- Shroud round the foot of a screw-in antenna on the sloping tail of a robot mower.
- Datum: the antenna's axis; z 0 is the flat seat on the body.
- Seat: in a recess 47 mm across, with a 12.4 mm hole on the axis and a 5 mm drain hole 15 mm from it.
- Antenna: an M12 thread, 15 mm long, goes through this part and the 3 mm seat into a nut 6 mm high. Above the thread stands a fluted collar, 20 mm across at its foot, 23 mm higher up, 52 mm tall. The owner turns it by hand.
- The nut's clamping force is the only steady load; the antenna bends on a spring foot if a branch catches it.
- 50,000 a year, in sun and rain. Water must not stand in it.

Sun and a plain round shape point to ASA, injection moulded and left unpainted.

The base is 3 mm thick and is clamped between the antenna's collar and the seat. With the 3 mm seat and the 6 mm nut that uses 12 of the thread's 15 mm. The wall is 46 mm across at the foot and 48 mm high, and leaves 8 mm round the collar. That is too little for fingers, so two opposite notches open the wall from half its height to the top, 22 mm wide below and 30 mm above. Finger and thumb reach the flutes there.

The shroud is open upward and fills with rain. A 4 mm hole in the base lets it out to the seat's drain. Nothing keeps the one over the other: the shroud is round, and the collar can drag it along as the owner tightens it. With the hole alone, a turn of just over 17° shuts the drain, and water stands in the shroud. So a groove in the base's underside, 5 mm wide and 1 mm deep, runs all the way round at 15 mm from the axis. It leads the water from the hole to the seat's drain at any angle, and lies outside the clamped ring under the collar. The base is still 2 mm thick above it.

The model, in build123d:

```python
"""Antenna socket."""

import math
from build123d import *

THIN = 3
DRAFT = 1
CUT = Mode.SUBTRACT
SOCKET_D = 46
SOCKET_H = 48
SOCKET_DRAIN = 15  # from the antenna's axis


def tan(angle):
    return math.tan(math.radians(angle))


def outline(corners, grow=0):
    """A face through corners (x, y) or (x, y, radius), counter-clockwise; grow moves all its edges outward."""
    edges, ends = [], []
    for k, (x, y, *r) in enumerate(corners):
        p = Vector(x, y)
        a, b = (p - Vector(*corners[k - 1][:2])).normalized(), (Vector(*corners[(k + 1) % len(corners)][:2]) - p).normalized()
        turn = math.atan2(a.cross(b).Z, a.dot(b))
        p += Vector(a.Y + b.Y, -a.X - b.X) * (grow / (1 + a.dot(b)))
        radius = max(r[0] + math.copysign(1, turn) * grow, 0.5) if r and r[0] else 0
        reach = radius * math.tan(abs(turn) / 2)
        ends.append((p - a * reach, p + b * reach))
        edges.append(Edge.make_tangent_arc(ends[-1][0], a, ends[-1][1]) if radius else None)
    lines = [Edge.make_line(ends[k - 1][1], ends[k][0]) if (ends[k - 1][1] - ends[k][0]).length > 1e-6 else None for k in range(len(ends))]
    face = Face(Wire([e for pair in zip(lines, edges) for e in pair if e]))
    return face if face.normal_at().Z > 0 else -face


def mirrored(corners):
    """A whole outline from the corners of its right half."""
    return corners + [(-c[0], *c[1:]) for c in corners[::-1]]


def prism(face, z0, z1, draft=DRAFT):
    """A face carried from z0 to z1; it narrows on the way by its draft."""
    way = Vector(0, 0, abs(z1 - z0))
    solid = Solid.extrude_taper(face, way, draft) if draft else Solid.extrude(face, way)
    return Pos(0, 0, z0) * (solid if z1 > z0 else solid.mirror(Plane.XY))


def pin(d, z0, z1, at=(0, 0), draft=0):
    """Round, d across at z1, and wider toward z0 by its draft."""
    base, h = Plane((*at, z0), x_dir=(1, 0, 0), z_dir=(0, 0, z1 - z0)), abs(z1 - z0)
    return Solid.make_cone(d / 2 + h * tan(draft), d / 2, h, base) if draft else Solid.make_cylinder(d / 2, h, base)


def lathe(points):
    """Half the section of a round piece, from (radius, z) points."""
    return Plane.XZ * outline(points)


ALONG_Y = Plane.XZ.location  # drawn in (x, z); its z is -y

r = SOCKET_D / 2
# Under the base, it leads the water to the seat's drain however the socket is turned
groove = [(SOCKET_DRAIN - 2.5, 0), (SOCKET_DRAIN - 2.4, 1), (SOCKET_DRAIN + 2.4, 1), (SOCKET_DRAIN + 2.5, 0)]
with BuildPart() as part:
    revolve(lathe([(6.2, 0), *groove, (r, 0), (r - 0.8, SOCKET_H, 1), (r - 3.2, SOCKET_H, 1), (r - 3.9, THIN, 1), (6.2, THIN)]), Axis.Z)
    add(pin(4, 0, THIN, (SOCKET_DRAIN, 0)), mode=CUT)
    add(ALONG_Y * prism(outline(mirrored([(11, SOCKET_H / 2, 5), (15, SOCKET_H + 1)])), -r - 1, r + 1, 0), mode=CUT)  # finger room at the collar

result = part.part
```
